Four folding arms of a small quadcopter are held between two centre plates, 22 mm apart. This is the upper one, and the flight controller rides on it.

Positions from the plate's centre, x right, y to the tail:
- pivots at (±16.6, ±41.6): a 3.5 mm barrel comes up into the plate and ends 0.9 mm above its underside, and a 4.7 mm screw head presses down on the plate with 170 N;
- arm clips: 2.2 mm screws at (±53.0, ±47.5) and (±47.5, ±54.7);
- deck posts: M2.5 screws from below at (±29, ±41.5);
- a 50 x 50 mm flight controller in the middle, held by a 25 mm strap running fore and aft;
- a screwdriver must reach screws on the lower plate at (±30, ±9);
- leads come up from between the plates and need tying down.

Each arm lifts with 7 N, 135 mm from its pivot. 2,000 plates a year.

Flat, full of holes and needed 2,000 times a year: that suits 1.6 mm FR4, drilled and routed by a board house without tooling.

Lobes at the four corners carry the clip screws. The pivot holes are 3.6 mm, which leaves the 4.7 mm screw head a narrow ring to sit on. It is enough: 170 N over 7.2 mm² is 24 MPa.

Two strap slots, 29.5 x 5.5 mm, lie 30.5 mm before and behind the centre. They take the 25 mm strap and leave 55.5 mm between them for the controller. A long window on each side lets a driver through to the screws below, passes leads beside the controller and saves weight. A 9.5 x 6.5 mm slot lies near the middle, and six narrow slots near the edges take ties. Smaller windows at the corners and ends lighten the plate further.

The model, in CadQuery:

```python
"""Upper plate."""

import math
import cadquery as cq

WHEELBASE = 350
ARM_ANGLE = 37.5  # an open arm, from the x axis
ARM_LENGTH = 135  # pivot to motor
MOTOR_XY = WHEELBASE / 2 * math.cos(math.radians(45))
ARM_COS, ARM_SIN = math.cos(math.radians(ARM_ANGLE)), math.sin(math.radians(ARM_ANGLE))
PIVOT_X, PIVOT_Y = MOTOR_XY - ARM_LENGTH * ARM_COS, MOTOR_XY - ARM_LENGTH * ARM_SIN
CORNERS = [(1, -1), (-1, -1), (1, 1), (-1, 1)]
PLATE_T = 1.6
SCREW_HOLE = 2.7
CLIP_SCREW_HOLE = 2.5
BARREL_HOLE = 3.6
DECK_POST_AT = (29, 41.5)
CLIP_U = 32.5
CLIP_SCREWS_V = (-17.4, -8.4)
LOBE_U, LOBE_BACK, LOBE_TIP = 37.5, -22.5, 10
SIDE_FRONT, SIDE_WAIST = (48.5, -23, 10), (44.7, 33, 9)
UPPER_NOSE, UPPER_TAIL = (24.5, -62, 8), (15.5, 58, 8)
CORNER_WINDOW, CORNER_WINDOW_R = [(27.3, 48), (34, 51.8), (38.3, 43.8)], 2.5
END_WINDOW, END_WINDOW_R = [(8, 51), (4.5, 46)], 2.3
SIDE_WINDOW, SIDE_WINDOW_R = [(31, 24.5), (25.3, 15)], 2.5
STRAP_SLOT_Y, STRAP_SLOT = 30.5, (29.5, 5.5)
LEAD_SLOT_AT, LEAD_SLOT = (3, -9.5), (9.5, 6.5)
TIE_SLOTS, TIE_SLOT = [(43.8, -23, 45), (44, -34.5, -45), (33, -34, 45)], (8, 2.6)  # x, y, angle


def on_arm(u, v, sx=1, sy=1):
    """Plan place of a point on an open arm."""
    return sx * (PIVOT_X + u * ARM_COS - v * ARM_SIN), sy * (PIVOT_Y + u * ARM_SIN + v * ARM_COS)


def flipped(points, sx=1, sy=1):
    return [(sx * x, sy * y, *rest) for x, y, *rest in points]


def four(x, y):
    return [(sx * x, sy * y) for sx, sy in CORNERS]


def with_left(half):
    """A right half, closed by its mirror image."""
    return half + [p for p in flipped(half, sx=-1)[::-1] if p[0]]


def with_front(half):
    """A half at +y, closed by its mirror image."""
    return half + [p for p in flipped(half, sy=-1)[::-1] if p[1]]


def rounded(corners):
    """A plate from corners (x, y, radius)."""
    body = cq.Workplane("XY").polyline([c[:2] for c in corners]).close().extrude(PLATE_T)
    for x, y, radius in corners:
        if radius:
            corner = cq.selectors.NearestToPointSelector((x, y, PLATE_T / 2))
            body = body.edges("|Z").edges(corner).fillet(radius)
    return body


def window(centres, radius):
    """What a cutter of that radius removes when it runs round the centres."""
    return cq.Workplane("XY").polyline(centres).close().offset2D(radius, "arc").extrude(PLATE_T)


def slot(x, y, size, angle=0):
    return cq.Workplane("XY").pushPoints([(x, y)]).slot2D(*size, angle).extrude(PLATE_T)


def holes(points, diameter):
    return cq.Workplane("XY").pushPoints(points).circle(diameter / 2).extrude(PLATE_T)


def centre_outline(nose, tail):
    lobe = [(*on_arm(LOBE_U, LOBE_BACK), 3), (*on_arm(LOBE_U, LOBE_TIP), 5)]
    return with_left([nose, *flipped(lobe, sy=-1)[::-1], SIDE_FRONT, SIDE_WAIST, *lobe, tail])


CLIP_HOLES = [on_arm(CLIP_U, v, *corner) for corner in CORNERS for v in CLIP_SCREWS_V]

plate = rounded(centre_outline(UPPER_NOSE, UPPER_TAIL))
for sx, sy in CORNERS:
    plate = plate.cut(window(flipped(CORNER_WINDOW, sx, sy), CORNER_WINDOW_R))
for side in (1, -1):
    plate = (
        plate.cut(window(with_left(flipped(END_WINDOW, sy=side)), END_WINDOW_R))
        .cut(window(with_front(flipped(SIDE_WINDOW, sx=side)), SIDE_WINDOW_R))
        .cut(slot(0, side * STRAP_SLOT_Y, STRAP_SLOT))
    )
    for x, y, angle in TIE_SLOTS:
        plate = plate.cut(slot(side * x, y, TIE_SLOT, side * angle))

result = (
    plate.cut(slot(*LEAD_SLOT_AT, LEAD_SLOT))
    .cut(holes(four(PIVOT_X, PIVOT_Y), BARREL_HOLE))
    .cut(holes(four(*DECK_POST_AT), SCREW_HOLE))
    .cut(holes(CLIP_HOLES, CLIP_SCREW_HOLE))
)
```
